This upright joins the lower and upper side rails of a patrol robot's welded frame. Take the lower rail's top face as zero: the upper rail's underside is at 312.7 mm. Both rails are square steel tube, 31.75 mm wide with a 1.6 mm wall, on one centreline, and their closed walls cover the upright's ends. A flat plate is welded across the outer faces of the lower rail and upright together, and small tabs go on the inner face, so these faces must be flush. On the rear pair, a rail of the same tube butts against the back, centred at 127.7 mm. One upright may take the whole 100 kg robot at three times its weight, 2.9 kN in compression. The frame is coated after welding and works outdoors; 600 uprights are needed a year.

The flush faces decide the section: the same 31.75 mm square S235 tube as the rails, 1.6 mm in the wall, so plate and tabs lie flat and the joints to the rails heat evenly.

It is sawn square to 312.7 mm and fits between the rails without notching. The rails close both ends, so welding would trap hot gas. One 4 mm hole at mid-length, through one wall, lets it out. That wall must face forward, as the plate covers the outer face at this height on the front pair. Left open, it would let in water from washing and weather, and the 154 mm of tube below it can't drain, so water would stand on bare steel. A spot of weld therefore closes it once the frame has cooled, before it is washed and coated. The welds at both ends run all round, so that no other way in is left; where the plate will lie, the bead is ground flush first.

Without counting the spot of weld, the net section at that hole is about 181 mm², so 2.9 kN gives 16 MPa. Strength would allow a smaller tube, but that would add a second stock size and lose the flush faces.

CAD program (CadQuery, mm):

```python
"""Post, drawn lying down: x points up it from mid-length, so the lower rail's top face is at x = -156.35; z points forward."""

import cadquery as cq

RIVET_NUT_HEAD = 1.5
SKIN = 1.9
BELLY_Z = 125
HOOD_Z = 508
TUBE, TUBE_WALL, TUBE_R, WELD_VENT = 31.75, 1.6, 3, 4
LOW_Z = BELLY_Z + SKIN + RIVET_NUT_HEAD + TUBE / 2
TOP_Z = HOOD_Z - SKIN - RIVET_NUT_HEAD - TUBE / 2


def box_tube(length, width=TUBE, height=TUBE):
    """A length of welded steel tube along x."""
    outside = cq.Workplane("XY").box(length, width, height).edges("|X").fillet(TUBE_R)
    bore = (
        cq.Workplane("XY")
        .box(length, width - 2 * TUBE_WALL, height - 2 * TUBE_WALL)
        .edges("|X")
        .fillet(TUBE_R - TUBE_WALL)
    )
    return outside.cut(bore)


length = TOP_Z - LOW_Z - TUBE
holes = [0]
d = WELD_VENT  # a spot of weld closes it once the frame has cooled, before washing and coating

vents = (
    cq.Workplane("XY", origin=(0, 0, TUBE / 2))
    .pushPoints([(x, 0) for x in holes])
    .circle(d / 2)
    .extrude(-TUBE_WALL)
)

result = box_tube(length).cut(vents)
```
